- Soft cover for the palm on the pistol handle of a one-handed bar clamp; 100,000 a year.
- Datum: x rearward from the body's front face, y up from the bar's centre line, in mm.
- It covers a glass-filled nylon handle, 17.8 mm thick there. The handle's back edge runs through (61.8, -44), (62.9, -52), (69.5, -72), (73.1, -96.5), (68.4, -106.4) and (58.9, -113).
- The handle is hollow and open to the front, with walls of about 2 mm.
- The cover may reach forward to a line through (72, -37), (49.5, -46.5) and (54, -84), then straight down. Ahead of it the bare nylon is 20.6 mm thick, which leaves a shoulder 1.4 mm high along the line, and the trigger enters the handle.
- A squeeze of up to 300 N presses on it.
- Sweat, oil, glue and sawdust; 5 to 40 °C.

The palm needs a surface that is soft and does not slip, and nothing may peel at the edges. I mould TPE over the finished handle as a second shot, so there is no gluing and no separate sleeve to creep round. The TPE must be a grade made to bond to nylon 6: the common grades, made for polypropylene, would peel off it, and nothing else holds the skin on.

The skin is 1.4 mm thick over the sides, back and lower end. That makes the handle 20.6 mm thick, with a broadly rounded back. Spread over some 75 x 20 mm, 300 N is only about 0.2 MPa, so a thin skin is enough.

It ends along the given line at a full-thickness step, not a feathered edge, and lies flush with the nylon's shoulder. The mould shuts off on the bare nylon there, and the hand has no thin lip to lift. The handle's thin walls would give way under the melt, so a slide fills the hollow from the front and backs them during the shot.

CAD program (CadQuery, mm):

```python
"""Handle grip."""

from itertools import accumulate, pairwise
from math import cos, radians, sin, tan
import cadquery as cq

DRAFT = 1
GRIP_T = 1.4  # soft skin on handle and trigger
RIM_HALF = 11.2
HANDLE_HALF = 10.3
HANDLE = [(35, -118.2, 9), (47.5, -117.5, 9), (59.5, -114.3, 9), (69.5, -107.3, 9), (74.5, -96.5, 10), (74.3, -85, 11), (71, -72, 11),
          (67, -61, 10), (64.3, -52, 8), (63.2, -44, 5), (64.5, -37, 2.5), (68, -31.5, 1.5), (71, -26, 1.5), (64, -18, 2), (15, -22, 2)]
HANDLE_FRONT = [(26, -28), (37.5, -36.9, 22), (47.5, -70, 120), (47.5, -125), (85, -125), (85, -28)]
HANDLE_ZONE = [(72, -37), (49.5, -46.5, 16), (54, -84, 150), (54, -125), (85, -125), (85, -37)]


def prism(corners, z0, z1):
    """A wall, rib or pocket from its outline."""
    points = [c[:2] for c in corners]
    outline = cq.Sketch().polygon([*points, points[0]])
    for x, y, *radius in corners:
        if radius:
            outline = outline.vertices(cq.selectors.NearestToPointSelector((x, y, 0))).fillet(radius[0]).reset()
    body = cq.Workplane("XY").placeSketch(outline).extrude(abs(z1 - z0), taper=DRAFT)
    if z1 < z0:
        body = body.mirror("XY")
    return body.translate((0, 0, z0))


def pillow(rows, half, inset=0):
    """The upper half of a hand grip: an anticlockwise outline that rounds over into a flat side. With inset, what lies so far under its surface."""
    points = [cq.Vector(x, y) for x, y, _ in rows]
    steps = [b - a for a, b in pairwise(points)]
    along = [(a.normalized() * b.Length + b.normalized() * a.Length).normalized() for a, b in pairwise([steps[0], *steps, steps[-1]])]
    run, levels = [0, *accumulate(s.Length for s in steps)], []
    for angle in range(0, 81, 16):
        z, over = half * sin(radians(angle)) / sin(radians(80)), 1 - cos(radians(angle))
        depths = [inset + z * tan(radians(1.5 * DRAFT)) + over * max(r - inset, 0.5) for *_, r in rows]
        ring = [p + cq.Vector(-t.y * d, t.x * d, z) for p, t, d in zip(points, along, depths)]
        curves = [cq.Edge.makeSpline(ring[k:k + 6], tangents=[along[k], along[k:k + 6][-1]], parameters=run[k:k + 6], scale=False)
                  for k in range(0, len(steps), 5)]
        levels.append(cq.Wire.assembleEdges([*curves, cq.Edge.makeLine(ring[-1], ring[0])]))
    return cq.Workplane(obj=cq.Solid.makeLoft(levels))


def skin(rows, half, zone):
    """The room of a soft grip: all within the zone that lies outside the rigid piece."""
    return prism(zone, half + 1, -1).cut(pillow(rows, half - GRIP_T, GRIP_T))


def handle_half():
    return pillow(HANDLE, HANDLE_HALF).intersect(prism(HANDLE_FRONT, 0, RIM_HALF))


grip = (
    handle_half()
    .intersect(skin(HANDLE, HANDLE_HALF, HANDLE_ZONE))
    .mirror("XY", union=True)
)

result = grip
```
